- Link between shoulder and elbow of a hanging spray robot. Datum: shoulder axis, x along it.
- Shoulder fork: 100 mm slot. At x = -48 a 90 x 115 x 13 bearing goes in. From the right comes a drive unit, 107 mm across, on an 84 mm spigot; its flange seats at x = 21 with eight M5 on 96 mm.
- Elbow axis: parallel, 385 mm below. The elbow is 100 mm wide with a radius of 86, and its forearm folds up 60° from square in front, swings down and through to 15° above square behind, and turns about its own length (J4).
- Elbow drive: seat at x = 60, 88 mm bore, eight M4 on 100 mm. Pivot: seat at x = -60, 68 mm bore, four M4 on 78 mm.
- A 60 mm square motor lies across the arm, 141 mm from the elbow axis, up a line that leans 3° to the back. Its plate seats at x = 60 with four M4, 78 mm apart across that line and 24 along it. Cables pass inside.
- Peak torque: 217 N m at the shoulder, 110 at the elbow.
- Paint mist; 80 a year.

Motors and cables go inside, so this is a hollow link with a fork below. I sand cast it in A356 round one core, parted at x = 0, with 5.5 mm walls and 2 mm of stock on machined faces. The shank is about 99 x 92 mm where it is slimmest, and 217 N m make some 5 MPa there.

The barrel is 144 mm in diameter and 96 long, which leaves 2 mm a side in the fork. A cast wall behind the drive's seat shuts its side off from the arm.

Below, the slot is 104 mm wide. At the front it runs out in a shallow flat, which gives the folded forearm room. Outside the cheeks, pockets hold the belt and the cables, under flat rims for covers. All seats are machined from the two sides.

The model, in FreeCAD:

```python
"""Upper arm."""

import math

import FreeCAD as App
import Part
from FreeCAD import Vector

PITCH = {3: 0.5, 4: 0.7, 5: 0.8, 6: 1, 8: 1.25, 10: 1.5, 12: 1.75}
CORE = {3: 2.5, 4: 3.3, 5: 4.2, 6: 5, 8: 6.8, 10: 8.5, 12: 10.2}
THREAD = {3: 8, 4: 11, 5: 14, 6: 14}  # usual depth of tapping
HEAD = {3: 5.5, 4: 7, 5: 8.5, 6: 10, 8: 13, 10: 16, 12: 18}
LEAD = 0.5  # lead-in chamfer of bores and spigots
GRIP = 0.02
STOCK = 2  # left on the castings for machining
DRAFT = 1.2
UPPER_ARM = 385


class Reducer:
    """A strain wave unit with its own crossed roller bearing and seals. z = 0 is the back of its flange; the output looks up."""

    def __init__(self, od, bolts, body):
        self.od = od
        self.bolts = bolts  # circle, number, thread
        self.body = body


class Servo:
    """An AC servo with brake and absolute encoder. z = 0 is its flange; the shaft points up."""

    def __init__(self, side, bolts):
        self.side = side
        self.bolts = bolts


class Trunnion:
    """The hollow pivot of a fork's left cheek. z = 0 is its seat; the journal points up."""

    def __init__(self, flange_d, bolts, spigot, cheek, bearing):
        self.flange_d = flange_d
        self.bolts = bolts
        self.spigot = spigot
        self.cheek = cheek
        self.bearing = bearing  # bore, outside, width


R2 = Reducer(107, (96, 8, 5), 76)  # high-torque series; its life is quoted at 87 N m and 2000 rpm
R3 = Reducer(110, (100, 8, 4), 88)
MARK_D, MARK_DEPTH = 2.5, 1  # a dot on each side of a joint; the two stand in line at its zero
S200 = Servo(60, (70, 4, 5))
J3_BELT = 141
J3_EARS = (39, 12, 4)
T2 = Trunnion(116, (105, 6, 4), 96, 12, (90, 115, 13))
T3 = Trunnion(88, (78, 4, 4), 68, 8, (50, 65, 7))
FORK_GAP = 2
WALL = 5.5
SHOULDER_SLOT = 50
LOOP_CLIP = (12, 10, 12, 4)
CHEEK_CLIP_AT = (4, -298)  # y and z of the cables' clip, on the left cheek
BARREL_R, BARREL_X = 72, SHOULDER_SLOT - FORK_GAP
J2_SEAT = 21
J2_WEB = 12
ADAPTER_D = 84
ARM_ROWS = ((-20, -56, 56, -45, 45), (-90, -49, 50, -46, 46), (-150, -46, 52, -49, 52.5), (-200, -47, 64, -60, 70), (-250, -50, 71, -68, 80), (-325, -60, 72, -68, 80))  # z, y from, to, x from, to
ELBOW_R, ELBOW_SLOT, CROTCH, J3_LEAN, CHEEK_TOP_R = 86, 52, 92, 3, 56
RELIEF_YS, RELIEF_ZS = (-45, -50), (137, 170, 200)  # the slot runs out in a shallow flat, which the folded forearm's covers pass as J4 turns
RIGHT_CHEEK, LEFT_CHEEK, CHEEK_FLOOR, CHEEK_POCKET = 84, -72, 60, (64, 49.5)
J3_MOTOR = (J3_BELT * math.sin(math.radians(J3_LEAN)), J3_BELT * math.cos(math.radians(J3_LEAN)) - UPPER_ARM)
CHEEK_SCREWS, CAP_SCREWS = ((-15, J3_BELT + 45), (15, J3_BELT + 45), (-61, 66), (61, 66)), (148, 3, 4)  # across and along the belt
UP, DOWN, LEFT, RIGHT, FRONT, BACK = (0, 0, 1), (0, 0, -1), (-1, 0, 0), (1, 0, 0), (0, -1, 0), (0, 1, 0)


def at(origin, z=UP, x=None):
    """A place whose z looks along z."""
    z_dir = Vector(*z)
    x_dir = Vector(*(x or (BACK if abs(z[0]) > 0.9 else RIGHT))).normalize()
    return App.Placement(Vector(*origin), App.Rotation(x_dir, z_dir.cross(x_dir), z_dir, "ZXY"))


def placed(shape, place):
    return shape.transformed(place.toMatrix())


def on_circle(bolts, start=0.5):
    """The points of a bolt circle, turned by half a step unless told otherwise."""
    d, n = bolts[:2]
    return [(d / 2 * math.cos(math.tau * (k + start) / n), d / 2 * math.sin(math.tau * (k + start) / n)) for k in range(n)]


def corners(w, h):
    return [(i * w / 2, j * h / 2) for i in (-1, 1) for j in (-1, 1)]


def spots(place, points, z=0):
    return [place * App.Placement(Vector(u, v, z), App.Rotation()) for u, v in points]


def broken(profile):
    """A lathe profile of (diameter, z) corners; a third number puts a chamfer on that corner."""
    points = []
    for before, corner, after in zip(profile[-1:] + profile, profile, profile[1:] + profile[:1]):
        here = Vector(corner[0] / 2, 0, corner[1])
        if len(corner) > 2:
            points += [here + (Vector(p[0] / 2, 0, p[1]) - here).normalize() * corner[2] for p in (before, after)]
        else:
            points.append(here)
    return points


def turned(profile):
    points = broken(profile)
    return Part.Face(Part.makePolygon(points + points[:1])).revolve(Vector(0, 0, 0), Vector(0, 0, 1), 360)


def prism(wire, height, place):
    return placed(Part.Face(wire).extrude(Vector(0, 0, height)), place)


def sink(part, tool, places):
    """Cuts a tool from a part at each of the places."""
    return part.cut([placed(tool, place) for place in places])


def seat(d, depth, lead=LEAD):
    """A bore with a lead-in."""
    return turned([(0, 0.5), (d + 2 * lead, 0.5), (d + 2 * lead, 0), (d, -lead), (d, -depth), (0, -depth)])


def bearing_seat(t):
    return t.bearing[1] - GRIP, t.bearing[2]


def skim(d, height=STOCK + 3):
    """Takes the stock off a cast face."""
    return Part.makeCylinder(d / 2, height)


def drill_depth(m, depth):
    return depth + 2 * PITCH[m]


def tapped(m, depth=None):
    """A tapped hole, with the rest of its drilled hole."""
    depth = depth or THREAD[m]
    return turned([(0, 0.2), (m, 0.2), (m, -depth), (CORE[m], -depth), (CORE[m], -drill_depth(m, depth)), (0, -drill_depth(m, depth))])


def outline(circles):
    """The wire that runs anticlockwise round circles (u, v, radius)."""
    pairs = list(zip(circles, [*circles[1:], circles[0]]))
    ways = [math.atan2(b[1] - a[1], b[0] - a[0]) - math.acos((a[2] - b[2]) / math.dist(a[:2], b[:2])) for a, b in pairs]
    rim = lambda c, way: Vector(c[0] + c[2] * math.cos(way), c[1] + c[2] * math.sin(way), 0)
    edges = []
    for k, (a, b) in enumerate(pairs):
        half = (ways[k] - ways[k - 1]) % math.tau / 2
        edges += [Part.Arc(rim(a, ways[k - 1]), rim(a, ways[k] - half), rim(a, ways[k])).toShape(),
                  Part.LineSegment(rim(a, ways[k]), rim(b, ways[k])).toShape()]
    return Part.Wire(edges)


def shrunk(circles, by):
    return [(u, v, r - by) for u, v, r in circles]


def inset(points, by=0):
    """The wire of an anticlockwise polygon, with its sides moved in."""
    points = [Vector(u, v, 0) for u, v in points]
    moved = []
    for before, here, after in zip(points[-1:] + points, points, points[1:] + points[:1]):
        a = Vector(0, 0, 1).cross(here - before).normalize()
        b = Vector(0, 0, 1).cross(after - here).normalize()
        moved.append(here + (a + b) * (by / (1 + a.dot(b))))
    return Part.makePolygon(moved + moved[:1])


def slab(drawn, x0, x1):
    """An outline in y and z, drawn from the parting to x0 and x1 with draft."""
    halves = []
    for x in (x0, x1):
        end = drawn(abs(x) * math.tan(math.radians(DRAFT)))
        halves.append(Part.makeLoft([placed(drawn(0), at((0, 0, 0), RIGHT)), placed(end, at((x, 0, 0), RIGHT))], True, True))
    return halves[0].fuse(halves[1])


def spline(points, start, end):
    """A cubic spline through points at the parameters 0, 1, 2 and so on, with the given derivatives at its ends."""
    n = len(points)
    first, last = points[0] + start * (1 / 3), points[-1] - end * (1 / 3)
    poles = [p * 12 for p in points[1:-1]]
    poles[0] = poles[0] - first * 3
    poles[-1] = poles[-1] - last * 3
    pivots = [7] + [8] * (n - 4) + [7]
    for k in range(1, n - 2):
        share = 2 / pivots[k - 1]
        pivots[k] -= 2 * share
        poles[k] = poles[k] - poles[k - 1] * share
    poles[-1] = poles[-1] * (1 / pivots[-1])
    for k in reversed(range(n - 3)):
        poles[k] = (poles[k] - poles[k + 1] * 2) * (1 / pivots[k])
    curve = Part.BSplineCurve()
    curve.buildFromPolesMultsKnots([points[0], first, *poles, last, points[-1]], [4] + [1] * (n - 2) + [4], [float(k) for k in range(n)], False, 3)
    return curve.toShape()


def section(z, v0, v1, x0, x1, n):
    """A full oval in the plane of x and v: n is 2 for an ellipse and 8 for nearly a rectangle. Both halves lean in from the parting."""
    v, half, edges = (v0 + v1) / 2, (v1 - v0) / 2, []
    for wide in (x1, x0):
        lean, turns = 0.03 * abs(wide), [k * math.pi / 400 for k in range(401)]
        rise = [math.sin(t) ** (2 / n) if 0 < k < 400 else 0 for k, t in enumerate(turns)]
        fine = [Vector(wide * r, v + (half - lean * r) * math.copysign(abs(math.cos(t)) ** (2 / n), math.cos(t)), z) for t, r in zip(turns, rise)]
        run = [0]
        for a, b in zip(fine, fine[1:]):
            run.append(run[-1] + (b - a).Length)
        points = [fine[0]]
        for k in range(1, 14):
            s = run[-1] * k / 14
            i = max(j for j, r in enumerate(run) if r <= s)
            points.append(fine[i] + (fine[i + 1] - fine[i]) * ((s - run[i]) / (run[i + 1] - run[i])))
        points.append(fine[-1])
        ways = [Vector(way * wide, -lean, 0).normalize() * (run[-1] / 14) for way in (1, -1)]
        edges.append(spline(points, *ways))
    return Part.Wire(edges)


def limb(rows):
    """A smooth solid along z through rows (z, y from, y to, x from, x to, fullness)."""
    return Part.makeLoft([section(*row) for row in rows], True, False, False, 8)


def inside(rows, wall):
    """The rows of the room in a limb."""
    slope = lambda k, i: (rows[min(k + 1, len(rows) - 1)][i] - rows[max(k - 1, 0)][i]) / (rows[min(k + 1, len(rows) - 1)][0] - rows[max(k - 1, 0)][0])
    return [(r[0], *(r[i] + wall * math.hypot(1, slope(k, i)) * (1 if i % 2 else -1) for i in range(1, 5)), r[5]) for k, r in enumerate(rows)]


def sized(points, *size, about=(0, 0)):
    return [(about[0] + u, about[1] + v, *size) for u, v in points]


J2_MARK = (0, math.cos(math.radians(20)), -math.sin(math.radians(20)))


def cheek_face(x, way=RIGHT):
    """On the elbow's axis, with x toward the motor of J3."""
    return at((x, 0, -UPPER_ARM), way, (0, J3_MOTOR[0], J3_MOTOR[1] + UPPER_ARM))


def cheek_circles(elbow, top):
    return [(0, -UPPER_ARM, elbow), (*J3_MOTOR, top)]


def cheek_screws(x, way):
    """Four screws of the cover, then three that the right cover shares with the cap."""
    return spots(cheek_face(x, way), [(along, across) for across, along in CHEEK_SCREWS] + on_circle(CAP_SCREWS))


def ears(sizes, along):
    return [(along + u, v) for u, v in corners(2 * sizes[1], 2 * sizes[0])]


def lugs(servo, fixings, m):
    """The circles round which a motor's plate runs: its own screws, and the motor's that lie outside them."""
    d = servo.bolts[0] / 2 ** 0.5
    circles = sized(fixings, HEAD[m] / 2 + 2.5) + sized(corners(d, d), servo.bolts[2] + 2)
    return sorted(circles, key=lambda c: math.atan2(c[1], c[0]))


def plate_seat():
    return shrunk(lugs(S200, ears(J3_EARS, 0), J3_EARS[2]), -1.5)


def elbow_gap(grow=0):
    """The side view of the fork's slot: the forearm folds up into its front."""
    (floor, rim), (start, end, top) = RELIEF_YS, RELIEF_ZS
    points = [(-16 + 0.45 * grow, CROTCH + 1.2 * grow), (floor + grow, start + 0.3 * grow), (floor + grow, end), (rim + grow, top), (-110, top),
              (-110, -105), (110, -105), (110, 121 + grow)]
    return [(y, z - UPPER_ARM) for y, z in points]


def upper_arm_slot():
    return slab(lambda by: inset(elbow_gap(), by), -ELBOW_SLOT, ELBOW_SLOT)


def arm_rows():
    return [(*row, 4.5) for row in ARM_ROWS]


def upper_arm_skin():
    end = BARREL_X + STOCK
    barrel = turned([(0, -end), (2 * BARREL_R - 2.4, -end), (2 * BARREL_R, 0), (2 * BARREL_R - 2.4, end), (0, end)])
    cheeks = slab(lambda by: outline(shrunk(cheek_circles(ELBOW_R, CHEEK_TOP_R), by)), LEFT_CHEEK - STOCK, RIGHT_CHEEK + STOCK)
    return placed(barrel, at((0, 0, 0), RIGHT)).fuse(limb(arm_rows())).fuse(cheeks)


def upper_arm_core():
    """The solids that together leave the casting's rooms."""
    room, ring = 2 * (BARREL_R - WALL - 1), T2.bearing[1] - 2 * STOCK
    rows = inside(arm_rows(), WALL)
    core = limb([(-45, *rows[0][1:]), *rows[1:]])
    core = core.cut(prism(inset(elbow_gap(WALL)), 200, at((-100, 0, 0), RIGHT)))
    for x0, x1 in ((-100, -ELBOW_SLOT), (ELBOW_SLOT, 100)):  # the cheeks' floors
        core = core.cut(prism(outline(cheek_circles(ELBOW_R + 9, CHEEK_TOP_R + 9)), x1 - x0, at((x0, 0, 0), RIGHT)))
    # a wall shuts the reducer's side of the barrel off from the arm
    core = core.cut(placed(Part.makeCylinder(room / 2 + WALL, BARREL_X), at((J2_SEAT - J2_WEB, 0, 0), RIGHT)))
    core = core.cut(placed(Part.makeCylinder(room / 2 - 2, 2 * BARREL_X), at((-BARREL_X, 0, 0), RIGHT)))
    barrel = turned([(0, -BARREL_X - 5), (ring, -BARREL_X - 5), (ring, -BARREL_X + T2.bearing[2] - STOCK), (ring - 3, -BARREL_X + T2.bearing[2] - STOCK), (ring - 3, -31), (room, -29, 3),
                     (room, J2_SEAT - J2_WEB, 4), (ADAPTER_D - 2 * STOCK, J2_SEAT - J2_WEB), (ADAPTER_D - 2 * STOCK, J2_SEAT + STOCK), (room, J2_SEAT + STOCK, 4),
                     (room, BARREL_X - WALL, 4), (R2.od + 5, BARREL_X - WALL), (R2.od + 5, BARREL_X + 5), (0, BARREL_X + 5)])
    solids = [core, placed(barrel, at((0, 0, 0), RIGHT, DOWN))]
    for way, face, bore in ((RIGHT, RIGHT_CHEEK, R3.body), (LEFT, -LEFT_CHEEK, T3.spigot)):
        # the pocket under the cover
        pocket = Part.Face(outline([(0, 0, CHEEK_POCKET[0]), (J3_BELT, 0, CHEEK_POCKET[1])])).extrude(Vector(0, 0, face - CHEEK_FLOOR + 3))
        pocket = pocket.cut(Part.makeBox(20, 100, 40, Vector(J3_BELT + 39, -50, -1)))
        solids.append(placed(pocket, cheek_face(way[0] * (CHEEK_FLOOR + STOCK), way)))
        # the bore, and the window for the motor or the cables
        side = cheek_face(way[0] * 40, way)
        solids.append(placed(Part.makeCylinder(bore / 2 - STOCK, CHEEK_FLOOR - 35), side))
        w = (S200.side + 6) / 2 - 9
        window = sized([(w, w), (-w, w), (-w, -w), (w, -w)], 9, about=(J3_BELT, 0))
        solids.append(prism(outline(window), CHEEK_FLOOR - 35, side))
    solids.append(upper_arm_slot())
    return solids


CHEEK_CLIP = at((-CHEEK_FLOOR - STOCK, *CHEEK_CLIP_AT), LEFT, FRONT)


def upper_arm_marks():
    barrel = BARREL_R - 1.2 * (BARREL_X - 4) / (BARREL_X + STOCK)
    elbow = ELBOW_R - (ELBOW_SLOT + 4) * math.tan(math.radians(DRAFT))
    return [at((BARREL_X - 4, barrel * J2_MARK[1], barrel * J2_MARK[2]), J2_MARK), at((ELBOW_SLOT + 4, 0, -UPPER_ARM - elbow), DOWN)]


LOOP_CLIP_THREAD = 7

arm = upper_arm_skin()
for solid in upper_arm_core():
    arm = arm.cut(solid)
arm = sink(arm, skim(2 * BARREL_R + 6), [at((BARREL_X, 0, 0), RIGHT), at((-BARREL_X, 0, 0), LEFT)])
arm = sink(arm, seat(*bearing_seat(T2)), [at((-BARREL_X, 0, 0), LEFT)])
j2_seat = at((J2_SEAT, 0, 0), RIGHT)
arm = sink(arm, skim(R2.od + 2), [j2_seat])
arm = sink(arm, seat(ADAPTER_D, J2_WEB + 1), [j2_seat])
arm = sink(arm, tapped(R2.bolts[2]), spots(j2_seat, on_circle(R2.bolts)))
for way, x, bore, d, bolts in ((RIGHT, RIGHT_CHEEK, R3.body, R3.od, R3.bolts), (LEFT, LEFT_CHEEK, T3.spigot, T3.flange_d, T3.bolts)):
    arm = sink(arm, skim(304), spots(cheek_face(x, way), [(50, 0)]))
    floor = cheek_face(way[0] * CHEEK_FLOOR, way)
    arm = sink(arm, skim(d + 3), [floor])
    arm = sink(arm, seat(bore, T3.cheek + 1), [floor])
    arm = sink(arm, tapped(bolts[2]), spots(floor, on_circle(bolts)))
    arm = sink(arm, tapped(4), cheek_screws(x, way))
# the seat of the motor's plate
arm = sink(arm, Part.Face(outline(plate_seat())).extrude(Vector(0, 0, STOCK + 1)), spots(cheek_face(CHEEK_FLOOR), [(J3_BELT, 0)]))
arm = sink(arm, tapped(J3_EARS[2]), spots(cheek_face(CHEEK_FLOOR), ears(J3_EARS, J3_BELT)))
arm = sink(arm, tapped(LOOP_CLIP[3], LOOP_CLIP_THREAD), [CHEEK_CLIP])
arm = sink(arm, Part.makeCylinder(MARK_D / 2, MARK_DEPTH + 0.5, Vector(0, 0, -MARK_DEPTH)), upper_arm_marks())

result = arm.removeSplitter()
Part.show(result)
```
